This is the bottom of an electrical cabinet on wheels, 30 a year. Positions are from the cabinet's middle, x to the right and y to the back.

The walls leave 756 x 976 mm inside, with 2 mm radii in the two right-hand corners; the floor is welded to them. Four levelling castors with M12 stems stand at x = ±222, y = ±420. The loaded cabinet weighs about 250 kg.

A 48 kg laser source is bolted down with M6 screws at x = -295 and 175, y = -350 and 150. A hood over two water hoses takes M6 screws at x = -191 and -9, y = 350.5. Should a hose leak, the water under the hood must run out below, not across the cabinet. All M6 screws are driven from above, with no access underneath.

The castors decide the thickness. Each carries about 250 x 9.81 / 4 = 610 N, and stands 68 mm from the nearest wall, so the load bends the plate. I use 4 mm S235; bending stiffness rises with the cube of thickness, so it is eight times as stiff as 2 mm sheet.

It is a flat laser-cut plate, 756 x 976 mm, with two corners rounded to 2 mm to sit in the folded walls. Nothing needs folding, since the welded walls stiffen its edges.

The castor holes are 13.5 mm for the M12 stems. Six 8 mm holes take the collars of M6 weld nuts on the underside, so source and hood can be screwed down from inside.

A 12 mm drain lies at x = -100, y = 350.5, midway between the hood's screws. Alone, it would not keep a leak from the cabinet: the floor is flat, and the hood's front end at y = 215 is open, so water could reach the source, 15 mm away, before it found the drain. A kerb therefore closes that end: a 10 x 10 mm bar, 150 mm long, between the hood's walls at y = 217 to 227. One unbroken weld along its front makes it tight; its ends stay unwelded, 1 mm clear of the hood's walls. With water up to the kerb's top, the drain passes about 1.8 l/min.

A hood that only rests on the floor would let water out under its feet, so they are bedded in silicone. Silicone also fills the gaps at the bar's ends and the 2 mm between hood and back wall. Whoever lifts the hood must seal it afresh.

The part in build123d (millimetres):

```python
"""Cabinet floor."""

from build123d import *

def mid(pair):
    return (pair[0] + pair[1]) / 2


CLEAR = {3: 3.4, 4: 4.5, 5: 5.5, 6: 6.6, 8: 9, 10: 11, 12: 13.5, 16: 17.5}
NUT_PILOT = {4: 6, 5: 7, 6: 8}  # a weld nut's centring collar, and the hole for it
SHEET = 2
CABINET_W = 760
CABINET_D = 980
FLOOR_T = 4
CASTOR_M = 12
CABINET_CASTORS = (444, 840)
SOURCE = (440, 600, 260)
SOURCE_AT = (-60, -100)
UNIONS_X = (-130, -70)
GUARD, GUARD_Y, GUARD_LIP, DRAIN_D = (156, 144), (215, 486), 24, 12  # a hood over these two hoses, and a drain under them
KERB = (150, 10, 10)  # a bar across the hood's open front end, which holds a leak at the drain
UP = (0, 0, 1)
ON = (Align.CENTER, Align.CENTER, Align.MIN)
CUT = Mode.SUBTRACT


def row(pitch, count, centre=0):
    return [centre + pitch * (k - (count - 1) / 2) for k in range(count)]


def corners(width, depth):
    return [(x, y) for x in row(width, 2) for y in row(depth, 2)]


def outline(*points):
    """A closed sketch through the points; a third number rounds that corner."""
    with BuildSketch() as shape:
        with BuildLine():
            Polyline(*[p[:2] for p in points], close=True)
        make_face()
        for p in points:
            if len(p) > 2:
                fillet(shape.vertices().sort_by_distance((p[0], p[1], 0))[0], p[2])
    return shape.sketch


def rounds(points, way, d, length, mode=Mode.ADD):
    """Cylinders that start at the points and run along way."""
    with Locations(*[Plane(p, z_dir=way) for p in points]):
        Cylinder(d / 2, length, align=ON, mode=mode)


def holes(points, way, d, depth):
    rounds(points, way, d, depth, CUT)


CABINET_X, CABINET_Y = CABINET_W / 2, CABINET_D / 2
SOURCE_HOLES = corners(SOURCE[0] + 30, SOURCE[1] - 100)
SOURCE_SCREWS = [(SOURCE_AT[0] + x, SOURCE_AT[1] + y) for x, y in SOURCE_HOLES]
GUARD_SCREWS = [(x, mid(GUARD_Y)) for x in row(GUARD[0] + GUARD_LIP + SHEET, 2, mid(UNIONS_X))]


def cabinet_plan():
    x, y = CABINET_X - SHEET, CABINET_Y - SHEET
    return outline((-x, -y), (x, -y, SHEET), (x, y, SHEET), (-x, y))


with BuildPart() as floor:
    extrude(cabinet_plan(), amount=FLOOR_T)
    with Locations((mid(UNIONS_X), GUARD_Y[0] + SHEET + KERB[1] / 2, FLOOR_T)):
        Box(*KERB, align=ON)  # welded along its front; silicone seals its ends to the hood
    holes([(x, y, 0) for x, y in corners(*CABINET_CASTORS)], UP, CLEAR[CASTOR_M], FLOOR_T)
    holes([(x, y, 0) for x, y in SOURCE_SCREWS + GUARD_SCREWS], UP, NUT_PILOT[6], FLOOR_T)
    holes([(mid(UNIONS_X), mid(GUARD_Y), 0)], UP, DRAIN_D, FLOOR_T)

result = floor.part
```
